The motor for a robot's elbow sits behind the shoulder, and its turning has to reach a worm at the far end of the upper arm. Distances are from the end of the motor's shaft.

- The motor's shaft is 6 mm with a flat 2.5 from its axis. A coupling with a matching D-hole reaches 10 mm beyond the shaft's end.
- The worm's D-socket, 6.1 mm with its flat at 2.55, opens at 188 and is 12.5 deep. The worm has its own bearings and must take no thrust from this part.
- Torque 1.3 N m at most, in both directions, at 75 rpm.
- Twist shows up at the elbow divided by 32; keep it under 0.1 degree there.
- Dry, inside a cover.
- Five are needed each year.

Bright C45 bar of 6 mm fits both sockets as it comes, so the part is a sawn length with a flat milled at each end. Nothing has to be turned.

The torque is small for it: 16 x 1,300 / (π x 6³) gives 31 MPa in the round part, and somewhat more at the flats. Twist matters more over this length. At 1.3 N m the rod winds up by about 1.5 degrees, which is 0.05 at the elbow.

It is 199.5 mm long and leaves about half a millimetre free at each end, before the motor's shaft and before the socket's bottom. So it can't push the worm along its axis. The flats are 10 and 12.5 mm long and run half a millimetre out of coupling and socket, so neither mouth rides up on the round bar. Both face the same way, and one clamping in the mill cuts them.

The part in build123d (millimetres):

```python
"""Elbow rod. Z runs from the motor to the worm; z = 0 is at the shoulder's axis, 28.05 mm beyond the end of the motor's shaft."""

from build123d import *

Z = Vector(0, 0, 1)
CUT = Mode.SUBTRACT
SMALL_SHAFT = 6
SMALL_FLAT = 2.5
UPPER_LENGTH = 200
WORM_TAIL = 40
WORM_SOCKET = 12.5
ROD_FROM, ROD_TO, ROD_FLATS = -27.5, UPPER_LENGTH - WORM_TAIL + WORM_SOCKET - 0.5, (10, 12.5)


def slab(x0, x1, y0, y1, z0, z1, radius=0, mode=Mode.ADD):
    """A block; a radius rounds its upright edges."""
    with BuildSketch(Plane.XY.offset(min(z0, z1))) as outline:
        with Locations(((x0 + x1) / 2, (y0 + y1) / 2)):
            RectangleRounded(abs(x1 - x0), abs(y1 - y0), radius) if radius else Rectangle(abs(x1 - x0), abs(y1 - y0))
    extrude(outline.sketch, abs(z1 - z0), mode=mode)


def rod(d, start, along, length, mode=Mode.ADD):
    with Locations(Plane(start, z_dir=along)):
        Cylinder(d / 2, length, align=(Align.CENTER, Align.CENTER, Align.MIN), mode=mode)


def flat(at, z0, z1, side=1):
    slab(side * at, side * (at + 5), -6, 6, z0, z1, mode=CUT)


with BuildPart() as shaft:
    rod(SMALL_SHAFT, (0, 0, ROD_FROM), Z, ROD_TO - ROD_FROM)
    flat(SMALL_FLAT, ROD_FROM, ROD_FROM + ROD_FLATS[0])
    flat(SMALL_FLAT, ROD_TO - ROD_FLATS[1], ROD_TO)

result = shaft.part
```
